This piece holds one rotor blade of a small helicopter, lets it turn about its long axis, and hands its 2 kN pull to a thrust bearing; 40 are needed a year. All distances are from the mast's axis: it may begin at 25 mm, on an 8 mm spindle with two 8 × 16 × 5 ball bearings, a 13.5 × 16 × 0.5 shim ring and an 8 × 16 × 5 thrust bearing whose outer face is at 54 mm, held by a 13 mm washer and a screw head that reach to 60.5 mm. The blade's root is 16 mm thick, has an M5 bolt at 78 mm and reaches 14 mm inward of it, and a pitch arm 7.9 mm wide pushes on the leading-edge side, 32 mm from the blade's axis, with 130 N in flight and 375 N if the servos stall.

Nearly everything is round about the blade's axis, so the grip is turned from aluminium bar, 26 mm across and 64 mm long. A 16 mm seat at each end of a 13.5 mm bore takes the ball bearings. The outer seat's shoulder carries the pull through that bearing's ring and a shim to the thrust bearing. The 0.3 mm chamfer at the bore leaves the shoulder 44.9 mm²: 2,000/44.9 = 44.5 MPa. Beyond it the bore opens to 16.2 mm, so the outer ball bearing, thrust bearing, washer and screw go in from the blade's end.

A 16 mm fork, milled from 62 mm outward, fits the blade root without shims. Its cheeks are 4 mm thick, and beside the bolt hole they carry about 23 MPa. Flats 24 mm apart seat the bolt's head and nut.

The pitch arm lies in an 8 mm groove, so its screws don't have to locate it. Two M3 threads hold it between the bearings, where they can't mark a seat.

The model, in build123d:

```python
"""Blade grip. z runs out along the blade, from 25 mm off the mast's axis; x runs toward its leading edge."""

from build123d import *

X, Y, Z = Vector(1, 0, 0), Vector(0, 1, 0), Vector(0, 0, 1)
SIDES = (1, -1)
LEAD_IN = 0.3
GRIP_D = 26
GRIP_L = 64
GRIP_FLAT = 12
GRIP_SHOULDER = 18.5
GRIP_FORK = 37
GRIP_BOLT = 53
ARM_SCREWS = (9.5, 15.5)
PITCH_ARM_W = 8
GROOVE_X = 11
ROOT_T = 16


def at(point, z=Z, x=None):
    """A place whose z axis points along z."""
    z = Vector(z).normalized()
    x = Vector(x) if x is not None else (Y if abs(z.X) > 0.9 else X)
    return Location(Plane(point, x_dir=x - z * x.dot(z), z_dir=z))


def broken(section, size=LEAD_IN):
    """A turned section (radius, height; anticlockwise) with its square outer corners chamfered."""
    out = []
    for before, corner, after in zip(section[-1:] + section[:-1], section, section[1:] + section[:1]):
        a, b = Vector(before) - Vector(corner), Vector(after) - Vector(corner)
        square = abs(a.normalized().dot(b.normalized())) < 0.05 and b.cross(a).Z > 0
        if square and corner[0] > 0 and min(a.length, b.length) > 3 * size:
            out += [(corner[0] + v.X * size, corner[1] + v.Y * size) for v in (a.normalized(), b.normalized())]
        else:
            out.append(corner)
    return out


def steps(*pairs):
    """Points of a stepped contour from (diameter, from, to) lengths."""
    return [(d / 2, z) for d, start, end in pairs for z in (start, end)]


def turned(section, mode=Mode.ADD):
    with BuildSketch(Plane.XZ) as half:
        Polygon(*section, align=None)
    revolve(half.sketch, Axis.Z, mode=mode)


def cut(section, places):
    tool = Solid.revolve(Face(Wire.make_polygon([(r, 0, z) for r, z in section])), 360, Axis.Z)
    with Locations(*places):
        add(tool, mode=Mode.SUBTRACT)


def drilled(d, depth, *places):
    cut([(0, 0), (d / 2, 0), (d / 2, -depth), (0, -depth)], places)


def slab(x0, x1, y0, y1, z0, z1, mode=Mode.ADD):
    with Locations(((x0 + x1) / 2, (y0 + y1) / 2, (z0 + z1) / 2)):
        Box(abs(x1 - x0), abs(y1 - y0), abs(z1 - z0), mode=mode)


PITCH_ARM_L = 20
GRIP_SECTION = broken([(10.5, 0), (GRIP_D / 2, 4), (GRIP_D / 2, GRIP_L - 8), (10.5, GRIP_L),
                       *steps((16.2, GRIP_L, GRIP_SHOULDER + 5.4), (16, GRIP_SHOULDER + 5, GRIP_SHOULDER), (13.5, GRIP_SHOULDER, 5), (16, 5, 0))])

with BuildPart() as grip:
    turned(GRIP_SECTION)
    slab(-15, 15, -ROOT_T / 2, ROOT_T / 2, GRIP_FORK, GRIP_L, Mode.SUBTRACT)
    for s in SIDES:
        slab(-15, 15, s * GRIP_FLAT, s * 15, GRIP_FORK, GRIP_L, Mode.SUBTRACT)
    with BuildSketch(Plane.YZ.offset(GROOVE_X)):
        SlotCenterToCenter(2 * PITCH_ARM_L, PITCH_ARM_W, rotation=90)
    extrude(amount=GRIP_D, mode=Mode.SUBTRACT)
    drilled(3, GROOVE_X, *[at((GROOVE_X, 0, z), X) for z in ARM_SCREWS])
    drilled(5.1, 2 * GRIP_FLAT, at((0, GRIP_FLAT, GRIP_BOLT), Y))

result = grip.part
```
